A robot's two metal fingers lift glass test tubes 20 mm in diameter, and this part lies between finger and glass. Each finger offers a hollow seat of 11 mm radius, 14 mm wide and 38 mm high, and the tube's top enters it by 25 mm from below. The fingers press with 30 N and lift a tube of up to 0.3 kg at 6 m/s², in dusty room air, without marking or cracking the glass; 40 are needed a year.

Lifting needs 0.3 × (9.8 + 6) = 4.7 N. Two faces pressed with 30 N each give that at a friction of 0.08, which rubber exceeds even when dusty. So grip is easy, and the pad's real work is to spread the load on the glass.

The seat and the tube differ by 1 mm in radius, so the pad is 1 mm thick: nitrile rubber, laser cut from sheet. It is cut flat, 13.2 mm by 34 mm, and bent into the seat as it is bonded, with a 20 mm rod to press it home until the glue sets. Cured rubber would keep little of a curve from a hot form, and needs none: so thin a sheet pulls at its edges with only a few tenths of a newton to straighten, far too little to peel it off.

It wraps 72° of the tube. That makes it 12.9 mm across at the seat, inside the finger's 14 mm, with no edge hanging out to catch.

The height is 34 mm, set 1 mm above the finger's lower end. The tube then touches 24 mm of it, and 30 N spreads to about 0.1 MPa. A mould would not pay for 40 pieces.

CAD program (OpenSCAD, mm):

```openscad
// Finger pad.

$fn = 96;

FINGER_TIP = 38;
PAD_T = 1;
TUBE_D = 20;

PAD_ANGLE = 72;
PAD_H = FINGER_TIP - 4;

rotate_extrude(angle = PAD_ANGLE)
    translate([TUBE_D / 2, 0])
        square([PAD_T, PAD_H]);
```
